Installers need to see which colour of wire goes into which of eight lanes on a data jack, and this piece carries that print.

- It sits on the flat, clear plastic top of a hinged cap. The flat runs from y 19.2 to 31.4 mm behind the jack's face and is 12.7 mm wide between its rounded edges.
- The lanes run front to rear at 1.35 mm pitch, 9.45 mm from first to last, centred on the cap.
- A thumb presses the cap shut at about y 27.9 mm, and may rub the print.
- It must stay on for the jack's life in dry rooms, at -10 to +60 °C, without corners that lift.
- One a jack, 1,000,000 a year, at the lowest cost.

Printing on the cap itself would need a fixture for each moulding. Adhesive PET film, 0.1 mm thick, can be printed on the roll and cut with a steel-rule die, which is cheap at a million a year.

The label is 11.8 mm wide, so all eight lanes fit with more than 1 mm beyond the outer two. About 0.45 mm of flat stays free on each side for placing errors, so the film never climbs a rounded edge and peels.

It runs from y 20.1 to 27.9 mm. That keeps it 0.9 mm behind the start of the flat, and leaves the last 3.5 mm bare. That doesn't keep the thumb off the print: its pad is over 10 mm long and centred on the film's rear edge, so it covers some 5 mm of the label. The print therefore needs a coat of clear varnish, laid on the roll after the colours. The corners have a radius of 0.5 mm, because square ones lift first.

The model, in CadQuery:

```python
"""Label."""

import cadquery as cq

LABEL_W, LABEL_Y, LABEL_T, LABEL_R = 11.8, (20.1, 27.9), 0.1, 0.5

label = (
    cq.Workplane("XY", origin=(0, sum(LABEL_Y) / 2, 0))
    .rect(LABEL_W, LABEL_Y[1] - LABEL_Y[0])
    .extrude(LABEL_T)
    .edges("|Z")
    .fillet(LABEL_R)
)

result = label
```
